Six bolted joints hold the deck of a washing vehicle to its undercarriage. This is the lower half of one joint.

- Below: a sill 80 mm wide with a flat top, running along y. The joint's centre, x = 0 and y = 0, lies on the sill's centreline.
- Above: a flat steel pad, 12 mm thick, with two M12 threads at (-64, -45) and (64, 45) mm. A deck beam 60 mm wide runs along x on top of the pad.
- The bolts go in from below, beside the sill.
- With the water tank empty and the arm at full reach, the deck pulls up with as much as 10 kN on one joint, 5 kN a bolt. Otherwise it presses down.
- 180 pieces a year.

Both bolts stand outside the sill, so the plate must overhang it and resist bending there. From the bolt's axis to the sill's side is 64 - 40 = 24 mm. At 5 kN that makes 120 N m. On a strip 60 mm wide, 12 mm of S355 sees 83 MPa, where 8 mm would see 188.

The outline is 170 x 130 mm. That leaves at least 13 mm of metal outside each 13.5 mm clearance hole. An M12 hexagon is 21 mm across its corners, so its head keeps over 13 mm from the sill and a spanner gets on.

The plate is laser cut with its two holes and 12 mm corner radii, then welded to the sill. It looks the same after half a turn, but turned over its holes stand on the wrong diagonal, so the welding jig must locate it by them.

The part in CadQuery (millimetres):

```python
"""Mount plate."""

import cadquery as cq

CLEAR = {3: 3.2, 4: 4.5, 6: 6.6, 8: 9, 10: 11, 12: 13.5, 14: 15.5, 16: 17.5}
PLATE = 12  # the plate's thickness
MOUNT_SIZE, MOUNT_BOLTS = (170, 130), [(-64, -45), (64, 45)]


result = (
    cq.Workplane("XY")
    .box(*MOUNT_SIZE, PLATE, centered=(True, True, False))
    .edges("|Z")
    .fillet(12)
    .cut(cq.Workplane("XY").pushPoints(MOUNT_BOLTS).circle(CLEAR[12] / 2).extrude(PLATE))
)
```
